The leg of a motorcycle side stand turns on this sleeve. From the middle of the leg's fork, the slot reaches 4.85 mm to each side; the outboard cheek has a reamed 14 mm hole, chamfered 0.5 mm at its outer mouth, and ends at 20 mm. The sleeve goes in from that side and must be clamped by an M10 bolt against the inner face of the inboard cheek with 14.5 kN, without squeezing the fork. It turns with the leg in the 14 mm bore of a fixed 9.2 mm plate that lies in the slot, in grease and with no seal. The bolt head has a 19 mm flange with a 0.5 mm fillet beneath. The inboard cheek is S355 steel. Leg loads pry at the joint with 200 N m; 40,000 sleeves are needed each year.

The sleeve has to be long enough to keep the fork unclamped. From its seat on the inboard cheek to its flange it is 25.15 mm, so the 2 mm flange stands 0.3 mm clear of the outboard cheek and only the far end seats.

A land of 13.98 mm, 15 mm long, locates it in the outboard cheek with 0.02 mm of play. Beyond that the journal is 13.85 mm, which gives the plate 0.15 mm of running play. A groove 2 mm wide and 13.3 mm in diameter, in the middle of the slot, stores grease.

The bore is 10.2 mm, so the end face has about 69 mm² and presses on the cheek with 210 MPa, below its yield. The material is 42CrMo4, cold formed and pierced, hardened through to 48 HRC for wear, then ground. A 0.5 mm fillet under the flange eases the corner, and a chamfer in the bore's mouth clears the fillet of the bolt.

The model, in CadQuery:

```python
"""Collar.

Z = 0 is the underside of the flange, 20.3 mm outboard of the middle of the fork; +Z points inboard.
"""

import cadquery as cq

BORE, RUNNING_PLAY, SIDE_PLAY = 14, 0.15, 0.5  # about 2 degrees of slack, so the leg floats when it strikes the road
COLLAR_BORE, FLANGE_D, FLANGE_T, FLANGE_GAP = 10.2, 19, 2, 0.3
LAND_L, LAND_PLAY = 15, 0.02  # where the collar sits in the outboard cheek
GREASE_D, GREASE_W = 13.3, 2  # a groove round the journal that stores grease
HEAD_FILLET = 0.5
TONGUE_T = 9.2
OUTER_CHEEK = 19
BOSS_H = 1
OUTER_SEAT = OUTER_CHEEK + BOSS_H
SLOT = TONGUE_T + SIDE_PLAY
COLLAR_L = SLOT / 2 + OUTER_SEAT + FLANGE_GAP
GREASE_AT = COLLAR_L - SLOT / 2

groove = (
    cq.Workplane("XY")
    .workplane(offset=GREASE_AT)
    .circle(BORE)
    .circle(GREASE_D / 2)
    .extrude(GREASE_W / 2, both=True)
)

collar = (
    cq.Workplane("XY")
    .circle((BORE - RUNNING_PLAY) / 2)
    .extrude(COLLAR_L)
    .union(cq.Workplane("XY").circle((BORE - LAND_PLAY) / 2).extrude(LAND_L))
    .cut(groove)
    .union(cq.Workplane("XY").circle(FLANGE_D / 2).extrude(-FLANGE_T))
)
collar = (
    collar.faces("|Z")
    .faces(">Z[1]")
    .edges(cq.selectors.RadiusNthSelector(0))
    .fillet(HEAD_FILLET)
)
collar = (
    collar.faces("<Z")
    .workplane(origin=(0, 0, -FLANGE_T))
    .cskHole(COLLAR_BORE, COLLAR_BORE + 2 * HEAD_FILLET, 90)
)

result = collar
```
